- Two of these cross a rail cart's frame, one on each side of its battery bay, and hold up the deck. 120 are needed a year.
- Datum: middle of the cart's width, underside of the deck.
- It fits between two side webs whose inner faces are 1,660 mm apart, right under the deck.
- The bay side must be flat: deck stringers 100 mm deep butt against it at 0, ±306 and ±612 mm. More stringers come from the other side.
- A battery tray hangs from its underside, 280 mm below the deck.
- Cable bundles pass through grommets that need 40 mm holes: 68 mm below the deck at 400 mm left and right, and 205 mm below it at 775 mm on one side.
- The same piece must serve at either end of the bay.
- Worst load: 19.6 kN at mid-span. Dry workshop.

A rolled channel in S235, size 28b to GB/T 706, suits this directly. It measures 280 x 84 mm with a 9.5 mm web, which is drawn as 10. Its flat back faces the bay, its depth reaches from the deck to the tray, and its lower flange gives the tray a wide face to weld to. It only needs sawing to 1,660 mm and drilling. A welded I-section would put a flange in the way of the stringers on the bay side.

With 19.6 kN at mid-span and the ends taken as free to turn, the moment is 8.1 kN m. On the drawn section's modulus of 323 cm³, which is below the rolled one's, that is 25 MPa, and the beam sags by 0.2 mm. Strength is not the limit; the tray's level sets the depth.

The four 40 mm holes lie in the web. The lower pair is needed on one side only, but drilling both sides makes the piece symmetrical, so one beam fits either end of the bay.

The part in CadQuery (millimetres):

```python
"""Battery beam. The origin is the middle of its back, 140 below the deck's underside; x points up, y away from the battery bay, and z across the cart."""

import cadquery as cq

SIDES = (1, -1)
TREAD_D = 270
FLANGE_D = 300  # of the cart's wheels; the heights below count from its lowest point, but DECK_HEIGHT from the top of the rail
AXLE_Z = FLANGE_D / 2
DECK_HEIGHT = 450
DECK_T = 12  # for a load that the crane lands on one spot
DECK_Z = AXLE_Z - TREAD_D / 2 + DECK_HEIGHT
UNDER = DECK_Z - DECK_T
BEAM_X = 836
WEB_T = 12
CROSS = (280, 84, 10)
CROSS_L = 2 * BEAM_X - WEB_T
RUN_X = 400
RUN_Z = 385
GROMMET_D = 40
LEAD_X, LEAD_Z = 775, 248  # where the battery's leads leave the bay


def channel(size, length):
    """Rolled channel along z, its back on y = 0. The flanges' taper and fillets are left off"""
    depth, flange, wall = size
    inside = (
        cq.Workplane("XY")
        .box(depth - 2 * wall, flange, length, centered=(True, False, True))
        .translate((0, wall, 0))
    )
    return cq.Workplane("XY").box(depth, flange, length, centered=(True, False, True)).cut(inside)


CROSS_HOLES = [(RUN_Z - UNDER + CROSS[0] / 2, s * RUN_X) for s in SIDES]
LEAD_HOLES = [(LEAD_Z - UNDER + CROSS[0] / 2, s * LEAD_X) for s in SIDES]

holes = (
    cq.Workplane("XZ")
    .pushPoints(CROSS_HOLES + LEAD_HOLES)
    .circle(GROMMET_D / 2)
    .extrude(2 * CROSS[2], both=True)
)

result = channel(CROSS, CROSS_L).cut(holes)
```
